- Job: give a magnet something to pull on, wherever the owner points a camera's head. The head sits on a plastic ball, and this piece is hidden inside it.
- Datum: the ball's centre, z up.
- Magnet: 15 mm disc, its face 23.4 mm from the centre, leaning up to 65° from upright toward any side. Wanted pull: about 9 N.
- Plastic shell around the piece: inside radius 21.2 mm.
- Two posts hang from that shell at x ±11.5. They are 4.5 mm thick at z 9 and 4.7 mm near the shell.
- The other half of the ball has a lip that reaches z 1.6 at 20.8 to 21.9 mm radius.
- Dry indoor air.
- 200,000 a year.

The magnet must stay over steel at full lean. Its edge lies atan(7.5 / 23.4) = 18° off its axis, so at 65° the steel has to reach 83° from the top. A dome of 21.1 mm outer radius that ends at z 2.2 reaches 84° and stays 0.6 mm above the other half's lip.

It is drawn from 0.8 mm DC01, a soft steel that draws well and carries flux, then trimmed, pierced and zinc plated. The radius leaves 0.1 mm for glue, and brings the steel to 2.3 mm from the magnet on its axis.

Two 6.6 mm holes let the posts through and fix the dome's turn. They are pierced square to the surface, so from below each opens only about 5.0 mm across x, just enough for a 4.7 mm post. When the magnet passes over a hole the pull dips; that has to be measured.

The part in CadQuery (millimetres):

```python
"""Steel liner. The steel dome on which the magnet pulls, at every angle of the head."""

from math import sqrt
import cadquery as cq

BODY_R = 23
WALL = 1.8
PLAY = 0.1  # a side, between mouldings that locate each other; also the thickness of a bond
LINER_T, LINER_RIM, LINER_HOLE_D = 0.8, 2.2, 6.6
TOWER_X = 11.5
LINER_R = BODY_R - WALL - PLAY
TOWERS = [(-TOWER_X, 0), (TOWER_X, 0)]


def leg(radius, other):
    """On a circle of that radius, the coordinate that goes with the other."""
    return sqrt(radius**2 - other**2)


def liner_holes():
    """Where the upper shell's posts pass through the liner, and clock it."""
    return [(x, y, leg(LINER_R - LINER_T / 2, x)) for x, y in TOWERS]


inner_r = LINER_R - LINER_T
liner = (
    cq.Workplane("YZ")
    .moveTo(leg(LINER_R, LINER_RIM), LINER_RIM)
    .threePointArc((LINER_R / sqrt(2), LINER_R / sqrt(2)), (0, LINER_R))
    .lineTo(0, inner_r)
    .threePointArc((inner_r / sqrt(2), inner_r / sqrt(2)), (leg(inner_r, LINER_RIM), LINER_RIM))
    .close()
    .revolve(360, (0, 0, 0), (0, 1, 0))
)
for at in liner_holes():
    hole = (
        cq.Workplane(cq.Plane(origin=at, normal=at))
        .circle(LINER_HOLE_D / 2)
        .extrude(2 * LINER_T, both=True)
    )
    liner = liner.cut(hole)

result = liner
```
